Background: a drone's right rear arm is a channel, open below, that folds into a fork in the tail. Its underside needs a removable closure. Distances run from the hinge axis, heights from the foot of the hinge barrel.

Interfaces:
- Seam of the arm: 1.3 mm up from 8 to 18.8 mm, down to -3.3 at 22.5 mm, then falling evenly to -5.2 at 104 mm. The arm is 13.1 mm wide.
- Bosses on the seam with 1.35 mm pilot holes: one at 33 mm, 3.3 mm off the middle on the side that faces aft when the arm is folded out, and two at 87 mm, 3.3 mm to each side.
- The leg's cap begins with a sloping face, from 104.3 mm at the seam to 109.5 mm at its underside, which is at -12.5. Undersides should run on.
- The fork's lower cheek lies just under height 0, out to 17 mm.
- A stop bears on the arm's flank from 14 to 16.4 mm, and must not touch this part.

6,000 a year, outdoors.

To meet the leg's cap the underside must lie about 7 mm below the seam, so this closure is a trough and not a flat strip. It is injection moulded in PA6-GF30 with 1.4 mm walls; the raised sides make it stiff along its length.

Toward the hinge the trough climbs and ends in a tongue 1.3 mm thick, which fills the step between the seam and the barrel's foot and so passes over the fork's cheek. The tongue is trimmed to 12.6 mm wide out to 17.2 mm, so the stop meets the arm and not the cover.

Three 5 mm pillars rise from the floor to the arm's bosses. The screw heads sit deep inside them, 1.4 mm under the seam. Standard 6 mm screws therefore serve, and tightening them doesn't bend the floor.

The far end is cut at the cap's slope with a 0.3 mm gap. The lower edges are rounded to 0.7 mm.

The part in build123d (millimetres):

```python
"""Rear arm cover right. x runs out from the hinge axis, and the foot of the hinge barrel is at z = 42.3 (REAR_ROOT)."""

import functools
import math
from build123d import *

DRAFT = 1
PIN_DRAFT = 0.6
GAP = 0.15  # this cover's half of the gap to the leg's cap
SMALL_CLEAR = 1.9
SUNK_HEAD = 3.1
SUNK_GRIP = 1.4
ARM_LENGTH = 128
REAR_ROOT = 42.3
ROOT_R = 6.55
POD_R = 13.6
POD_FLARE = 34
REAR_SEAM = [(-12, REAR_ROOT), (8, REAR_ROOT), (8, 43.6), (18.8, 43.6), (22.5, 39), (150, 36)]
REAR_KEEL = [(8.15, 50), (8.15, REAR_ROOT), (18.2, REAR_ROOT, 1.5), (26.8, 31.7, 2), (109, 29.8), (150, 29.8), (150, 50)]
REAR_SPLIT = [(95, 50), (115.5, 21), (0, 21), (0, 50)]
COVER_U, COVER_V = (33, 87), 3.3


def tan(degrees):
    return math.tan(math.radians(degrees))


def outline(points, inset=0):
    """The face inside a polygon with rounded corners, drawn in by inset."""
    spots = [Vector(*p[:2]) for p in points]
    hand = math.copysign(1, sum(a.cross(b).Z for a, b in zip(spots, spots[1:] + spots[:1])))
    corners = []
    for k, spot in enumerate(spots):
        a, b = (spot - spots[k - 1]).normalized(), (spots[(k + 1) % len(spots)] - spot).normalized()
        spot += Vector(0, 0, hand).cross(a + b) * (inset / (1 + a.dot(b)))
        radius = max(points[k][2] - inset * math.copysign(1, hand * a.cross(b).Z), 0.3) if len(points[k]) > 2 else 0
        reach = radius * abs(a.cross(b).Z) / (1 + a.dot(b))
        corners.append((spot - a * reach, a, spot + b * reach))
    edges = []
    for (start, way, end), following in zip(corners, corners[1:] + corners[:1]):
        if (end - start).length > 1e-6:
            edges.append(Edge.make_tangent_arc(start, way, end))
        if (following[0] - end).length > 1e-6:
            edges.append(Edge.make_line(end, following[0]))
    return Face(Wire(edges))


def drafted(points, root, tip, draft=DRAFT, inset=0, true_at=None):
    """An outline drawn along z from root to tip, narrowing by its draft; it has its size at the root, or at true_at."""
    face = outline(points, inset - (0 if true_at is None else abs(true_at - root) * tan(draft)))
    if not draft:
        return Pos(0, 0, root) * Solid.extrude(face, (0, 0, tip - root))
    solid = Solid.extrude_taper(face if face.normal_at().Z > 0 else -face, (0, 0, abs(tip - root)), draft)
    return Pos(0, 0, root) * (solid if solid.center().Z * (tip - root) > 0 else solid.mirror(Plane.XY))


def along_y(points, inset=0, start=-160, end=160):
    """A view (x, z) drawn along y."""
    return Solid.extrude(Plane.XZ.offset(-start) * outline(points, inset), (0, end - start, 0))


def peg(at, root, tip, d, draft=PIN_DRAFT):
    """A boss, or the pin that cores a hole: d across at its tip."""
    plane, height = Plane((*at[:2], root), z_dir=(0, 0, tip - root)), abs(tip - root)
    return Solid.make_cone(d / 2 + height * tan(draft), d / 2, height, plane) if draft else Solid.make_cylinder(d / 2, height, plane)


def block(x0, x1, y0, y1, z0, z1):
    return Solid.make_box(abs(x1 - x0), abs(y1 - y0), abs(z1 - z0), Plane((min(x0, x1), min(y0, y1), min(z0, z1))))


def countersunk(at, head):
    """The seat of a 1.7 mm countersunk screw that goes up, its head's face at that height."""
    profile = [(0, -9), (SUNK_HEAD / 2 + 0.2, -9), (SUNK_HEAD / 2 + 0.05, 0.15), (SMALL_CLEAR / 2, 0.8), (SMALL_CLEAR / 2, SUNK_GRIP + 0.5), (0, SUNK_GRIP + 0.5)]
    return Pos(*at[:2], head) * Solid.revolve(Plane.XZ * outline(profile), 360, Axis.Z)


def height_on(line, u):
    a, b = next((a, b) for a, b in zip(line, line[1:]) if min(a[0], b[0]) <= u <= max(a[0], b[0]) and a[0] != b[0])
    return a[1] + (b[1] - a[1]) * (u - a[0]) / (b[0] - a[0])


def rim_of(part, face_test):
    """The edges between the faces that pass the test and all others."""
    edges = [e for f in part.faces() if face_test(f) for e in f.edges()]
    return [e for e in edges if sum(e.is_same(other) for other in edges) == 1]


def arm_plan(start=-ROOT_R):
    """Root, beam and motor pod from above."""
    pod = ARM_LENGTH - POD_R * tan(POD_FLARE / 2)
    half = [(start, ROOT_R, ROOT_R if start < 0 else 2.8), (pod - (POD_R - ROOT_R) / tan(POD_FLARE), ROOT_R, 5), (pod, POD_R, POD_R), (ARM_LENGTH + POD_R, POD_R, POD_R)]
    return [*half, *((p[0], -p[1], *p[2:]) for p in reversed(half))]


def above(seam, drop=0):
    return along_y([*seam, (seam[-1][0], 140), (seam[0][0], 140)], -drop)


def cover_screws():
    return [(COVER_U[0], COVER_V), (COVER_U[1], COVER_V), (COVER_U[1], -COVER_V)]


def rear_keel(inset=0):
    """What lies under the rear arm's seam: its cover and the pod's cap."""
    with BuildPart() as body:
        add(drafted(arm_plan(), 48, 26, DRAFT, inset, 39) & along_y(REAR_KEEL, inset))
        if inset:
            add(block(-20, REAR_SEAM[4][0], -20, 20, 0, 60), mode=Mode.SUBTRACT)
        else:
            fillet([e for e in rim_of(body.part, lambda f: f.normal_at().Z < -0.2) if e.center().X > 9], 0.7)
    return body.part


@functools.cache
def make_rear_arm_cover_left():
    with BuildPart() as cover:
        add(rear_keel() & along_y(REAR_SPLIT, GAP))
        add(rear_keel(SUNK_GRIP), mode=Mode.SUBTRACT)
        add([peg(p, 28, 42, 5) & rear_keel(SUNK_GRIP / 2) for p in cover_screws()])
        add([above(REAR_SEAM), *(block(0, REAR_KEEL[2][0] - 1, side * (ROOT_R - 0.25), side * 9, 30, 50) for side in (1, -1))], mode=Mode.SUBTRACT)
        add([countersunk(p, height_on(REAR_SEAM, p[0]) - SUNK_GRIP) for p in cover_screws()], mode=Mode.SUBTRACT)
    return cover.part


part = make_rear_arm_cover_left()
plane = Plane.XZ

with BuildPart() as other:
    add(part.mirror(plane))

result = other.part
```
